- Carries the lid's foam seal and a deck round a curing chamber's opening; 40 a year.
- Datum: case centre, x forward, y sideways, mm.
- Rests on four M4-tapped pillars at x -80 and 288, y ±220.
- On top lies a 3 mm deck, open inside x 308 and y ±213, with M4 weld studs at x -40 and 250, y ±230. Their collars are 5.5 wide.
- Inside the deck's edge, 3 mm wide foam strips need a seat under the lid.
- A stage reaching x 298 and y ±197, with a film frame to y ±200, lifts out upward.
- A 3 mm switch pin slides vertically at (299, 210.5).
- Under it, pads at (-92, ±213.8) stop the open lid. A 40 N shove 390 mm out, on two arms 25 mm long, gives 40 x 390/25/2 = 312 N upward on each.
- Room: rails at x 330 and y ±267, hinge bar behind x -106.

The foam needs a ledge beside the deck, and the open lid needs something firm to stop against. One flat U does both, open at the rear where the hinge bar lies. It is laser cut from 6 mm 5052-H32, drilled and powder coated.

Its inner edges lie at x 303 and y ±207.5. That leaves a ledge 5 to 5.5 mm wide inside the deck for the 3 mm foam, and the film frame still passes with 7.5 mm at each side.

The pads press 12 mm behind the rear pillar screws. Counting only a 14 mm wide strip, the bending stress is 312 x 12/(14 x 6²/6) = 45 MPa, against a yield of about 190. At 3 mm thick it would be four times that, close to yield.

The pillar screws are countersunk so that the deck lies flat, and the stud holes are countersunk for the weld collars. The switch pin runs in a 3.2 mm hole, left uncoated so that paint can't jam it.

CAD program (build123d, mm):

```python
"""Seal frame."""

from build123d import *

SEAM = 0.5  # between cut and coated pieces
IN_X, IN_Y = 330, 267  # half the room between the rails
TOP = 254
RAIL = 39
RAIL_Z = TOP - RAIL
PILLAR_X = (-80, 288)
PILLAR_Y = 220
DECK_T = 3
DECK_REAR = -105.5
DECK_STUD_X, DECK_STUD_Y, DECK_STUD_HOLE = (-40, 250), 230, 5  # the holes are countersunk for the weld collars
SEAL_FRAME_T, LEDGE_X, LEDGE_Y = 6, 303, 207.5
LEDGE_Z = TOP - DECK_T
SEAL_FRAME_Z = LEDGE_Z - SEAL_FRAME_T
SWITCH_PIN_X = 299
SWITCH_PIN_Y = 210.5
SWITCH_PIN_D = 3
CLEAR = {2: 2.4, 3: 3.4, 4: 4.5, 5: 5.5, 8: 9}
DOWN = (Align.CENTER, Align.CENTER, Align.MAX)
SIDES = (1, -1)


def each(places, spots):
    """The spots of one piece, on all of its copies."""
    return [place * spot for place in places for spot in spots]


def drill(screws, d, depth, frame=Location()):
    """Holes under the screws, to a depth below their heads; frame is where the piece stands."""
    with Locations(*[frame.inverse() * screw for screw in screws]):
        Cylinder(d / 2, depth, align=DOWN, mode=Mode.SUBTRACT)


def sink(screws, m, depth, frame=Location()):
    """Countersunk clearance holes for ISO 10642 heads."""
    drill(screws, CLEAR[m], depth, frame)
    with Locations(*[frame.inverse() * screw for screw in screws]):
        Cone(m / 2, 1.12 * m, 0.62 * m, align=DOWN, mode=Mode.SUBTRACT)


PILLARS = [Pos(x, y * PILLAR_Y, RAIL_Z) for x in PILLAR_X for y in SIDES]
SEAL_FRAME_SCREWS = each(PILLARS, [Pos(0, 0, LEDGE_Z - RAIL_Z)])
DECK_STUDS = [Pos(x, y * DECK_STUD_Y, LEDGE_Z) for y in SIDES for x in DECK_STUD_X]


def horseshoe(out_x, out_y, in_x, in_y):
    with BuildSketch(mode=Mode.PRIVATE) as outline:
        half = [(in_x, -in_y), (DECK_REAR, -in_y), (DECK_REAR, -out_y), (out_x, -out_y)]
        Polygon(*half, *[(x, -y) for x, y in reversed(half)], align=None)
        fillet(outline.vertices().group_by(Axis.X)[-1], 1.5)
    return outline.sketch


with BuildPart() as frame:
    extrude(horseshoe(IN_X - SEAM, IN_Y - SEAM, LEDGE_X, LEDGE_Y), SEAL_FRAME_T)
    sink(SEAL_FRAME_SCREWS + DECK_STUDS, 4, SEAL_FRAME_T, Pos(0, 0, SEAL_FRAME_Z))
    drill(DECK_STUDS, DECK_STUD_HOLE, SEAL_FRAME_T, Pos(0, 0, SEAL_FRAME_Z))
    drill([Pos(SWITCH_PIN_X, SWITCH_PIN_Y, SEAL_FRAME_T)], SWITCH_PIN_D + 0.2, SEAL_FRAME_T)

result = frame.part
```
